In a 400 V motor's stator, each slot needs insulation between the copper wires and the iron.

- The stack is 50 mm long. A slot runs from 35.2 to 49 mm from the axis and widens from 6.1 to 11 mm; its bottom corners have a 2 mm radius.
- The wires enter from the bore side through a 2.5 mm mouth.
- A separate closing strip then covers the mouth. It needs 3 mm of overlap with this part along both sides.
- The wires must not touch the stack's end edges where they leave the slot.
- The winding runs at up to 120 °C and is varnished afterwards. In an overload it may reach 140 °C, where a thermal switch opens.
- Every bit of thickness takes room from the copper.
- 7,200 a year.

A folded film insulates with the least thickness. Polyester film 0.25 mm thick stands the 120 °C of normal running and keeps its shape after a hot fold. It is rated for 130 °C: it survives a short overload up to the switch's 140 °C, but each 10 °C above the rating about halves its life. A motor that is often overloaded needs a class F film of the same thickness. A laser cuts the blanks without a tool, and a form of the slot gives the bends.

The liner follows the two sides and the bottom of the slot with 0.05 mm to the iron, which the varnish fills. It is open towards the bore so that the wires can be drawn in. Its legs start 35.5 mm from the axis, just behind the slot's inner corners, and leave the closing strip its 3 mm of overlap.

It is 58 mm long, so 4 mm stands out at each end of the stack. There the wires bend away over film and not over the sharp edge of the first sheet.

The part in CadQuery (millimetres):

```python
"""Slot liner."""

import math
import cadquery as cq

SHEET = 0.5
SHEETS = 100
STACK_L = SHEET * SHEETS
SLOTS = 18
TOOTH = 6.2
SLOT_FROM = 35.2
SLOT_TO = 49
SLOT_R = 2
TIP_R = 0.3
SLOT_PITCH = 360 / SLOTS
FILM, LINER_OVER = 0.25, 4  # the film's thickness, and how far the liner stands out at each end of the stack
GLUE = 0.05


def slot_half_width(x, inset=0):
    """The teeth have parallel flanks, so a slot along x widens outward."""
    half = math.radians(SLOT_PITCH / 2)
    return x * math.tan(half) - (TOOTH / 2 + inset) / math.cos(half)


def slot_outline(start, inset=0):
    """A slot from x = start to its rounded bottom, inset from the iron."""
    end = SLOT_TO - inset
    points = [(x, side * slot_half_width(x, inset)) for x, side in ((start, -1), (end, -1), (end, 1), (start, 1), (start, -1))]
    return cq.Sketch().polygon(points).vertices(">X").fillet(SLOT_R - inset).reset()


LINER_FROM, LINER_L = SLOT_FROM + TIP_R, STACK_L + 2 * LINER_OVER

inside = cq.Workplane("XY").placeSketch(slot_outline(SLOT_FROM, GLUE + FILM)).extrude(LINER_L)
liner = cq.Workplane("XY").placeSketch(slot_outline(LINER_FROM, GLUE)).extrude(LINER_L).cut(inside)

result = liner
```
